- Guards a pack of four 18650 cells, lying side by side and wired two in series by two in parallel, against overcharge, deep discharge and overload. It lies on the two middle cells under a shrunk film.
- Datum: pack centre; x along the cells, y to the rear.
- Link tabs, 5 mm wide, come over the ends onto its top face: at y = 0 on the left, at y = ±9.35 on the right. They stop 23.8 mm from the centre and need 4 mm of overlap.
- Tab undersides are 1.1 mm above the cells; a 0.3 mm insulator takes part of that.
- Temperature bead at (-12, 0): two 0.5 mm leads, 2.54 mm apart.
- Two AWG 20 leads and three thin signal wires leave to the rear right.
- 3.6 A continuous, 5.5 A at cut-off.
- 200 a year.

The tabs fix the height: 1.1 mm less the insulator leaves 0.8 mm, so the board is 0.8 mm FR4, etched, drilled and routed.

Its length follows from the same tabs. At 56 mm it reaches 28 mm from the centre and gives each tab 4.2 mm to solder on. A width of 26 mm takes in the outer edges of the right-hand tabs, at 11.85 mm, with 1.15 mm to spare.

The wires start on the right, near their way out. The two power leads have 1.3 mm holes at 4 mm spacing, which leaves 2.7 mm between hole edges. The three signal wires have 1.0 mm holes at 2.54 mm. All five stand in one line at y = 2.5, clear of the tabs.

The bead's leads pass through two 0.8 mm holes. Corners are rounded by 1 mm so they do not cut the film.

The model, in FreeCAD:

```python
"""Protection board. x and y are the pack's; z = 0 is the board's underside, 9.5 mm above the pack centre."""

import math
import FreeCAD as App
import Part
from FreeCAD import Vector

BOARD_T = 1.6
PITCH = 2.54
PIN_HOLE = 1.0


def row(centre, count, angle=0, pitch=PITCH):
    """Evenly spaced places about a centre, along x or turned by angle."""
    steps = [(k - (count - 1) / 2) * pitch for k in range(count)]
    return [(centre[0] + s * math.cos(math.radians(angle)), centre[1] + s * math.sin(math.radians(angle))) for s in steps]


GUARD, GUARD_T, GUARD_CORNER = (56, 26), 0.8, 1  # length and width, thickness, corner radius
SENSE_HOLES, LEAD_HOLES, LEAD_HOLE = row((12.5, 2.5), 3), row((22.5, 2.5), 2, pitch=4), 1.3  # thin and thick leads
BEAD_HOLE = 0.8
BEAD_AT = (-12, 0)


def rounded_rectangle(length, width, radius):
    """A rectangular face with rounded corners, centred on the origin."""
    x, y = length / 2, width / 2
    a, b = x - radius, y - radius
    up = Vector(0, 0, 1)
    return Part.Face(Part.Wire([
        Part.makeLine(Vector(-a, -y, 0), Vector(a, -y, 0)),
        Part.makeCircle(radius, Vector(a, -b, 0), up, 270, 360),
        Part.makeLine(Vector(x, -b, 0), Vector(x, b, 0)),
        Part.makeCircle(radius, Vector(a, b, 0), up, 0, 90),
        Part.makeLine(Vector(a, y, 0), Vector(-a, y, 0)),
        Part.makeCircle(radius, Vector(-a, b, 0), up, 90, 180),
        Part.makeLine(Vector(-x, b, 0), Vector(-x, -b, 0)),
        Part.makeCircle(radius, Vector(-a, -b, 0), up, 180, 270),
    ]))


def drilled(outline, holes, thickness=BOARD_T):
    """A bare board from its outline and its round holes, given as (diameter, places)."""
    board = outline.extrude(Vector(0, 0, thickness))
    drills = [Part.makeCylinder(diameter / 2, thickness + 2, Vector(*at, -1)) for diameter, places in holes for at in places]
    return board.cut(drills)


outline = rounded_rectangle(*GUARD, GUARD_CORNER)

result = drilled(outline, [(BEAD_HOLE, row(BEAD_AT, 2)), (PIN_HOLE, SENSE_HOLES), (LEAD_HOLE, LEAD_HOLES)], GUARD_T)
Part.show(result)
```
